Two sealed 6003 bearings (17 x 35 x 10 mm) carry a propeller shaft that pulls upward with up to 550 N at 2,300 rpm. They slide into a 35.02 mm bore. From the bore's lower mouth to the lip that stops the upper bearing is 38 mm, and the lower bearing must end flush with the mouth.

Your part keeps the two outer rings apart. It may touch only those rings: their seals reach out to about 31 mm. A second spacer, 21 mm across, turns with the shaft inside yours and must have exactly the same length, or the balls are loaded sideways when the shaft's end screw is tightened. The bearings go in with retaining compound. Annual need: 1,600.

Two bearings take 20 of the 38 mm, so the spacer is 18 mm long. That length is the only close dimension. I turn the part from 6061 tube and face it to the same length as the inner spacer.

The outside is 34.6 mm, 0.2 mm clear of the bore all round, so it drops in without scraping off the retaining compound and never locates anything. The bore is 32 mm, 5.5 mm clear of the turning spacer. That leaves a wall of 1.3 mm. The seals set this size: they reach out to 31 mm, and the part can lie 0.2 mm off centre, so with a 31 mm bore one side of its end face would overlap them by 0.2 mm. The 32 mm bore stays 0.3 mm outside the seals even then.

If the lower bearing took all the thrust, 550 N on the 94 mm² of an end face would make 5.9 MPa, so aluminium is ample. Chamfers of 0.3 mm round the outer edges keep burrs there away from the ring faces. The bore's edges are broken by 0.1 mm after facing, since a burr left there would add to the length. I leave it bare, since a coating would only add to the length.

CAD program (CadQuery, mm):

```python
"""Bearing spacer. z = 0 is its lower end, 10 mm above the bore's lower mouth.

HOUSING_TOP and BEARING_TOP are heights in the motor, where that mouth lies at 28; only their difference counts here.
"""

import cadquery as cq

HOUSING_TOP = 30
PILOT_H = 2
SPACER_BORE = 32  # clear of the bearings' seals, which reach out to 31, even off centre
BEARING_D = 35
BEARING_W = 10
BEARING_TOP = 66
BEARING_LOW = HOUSING_TOP - PILOT_H
SPACER_OUT, SPACER_L = BEARING_D - 0.4, BEARING_TOP - BEARING_LOW - 2 * BEARING_W
outer = SPACER_OUT
bore = SPACER_BORE
height = SPACER_L
edge = 0.3
bore_edge = 0.1  # broken after facing: a burr here would add to the length

result = (
    cq.Workplane("XY")
    .circle(outer / 2)
    .extrude(height)
    .edges("%CIRCLE")
    .chamfer(edge)
    .faces(">Z")
    .workplane()
    .hole(bore)
    .edges(cq.selectors.RadiusNthSelector(0))
    .chamfer(bore_edge)
)
```
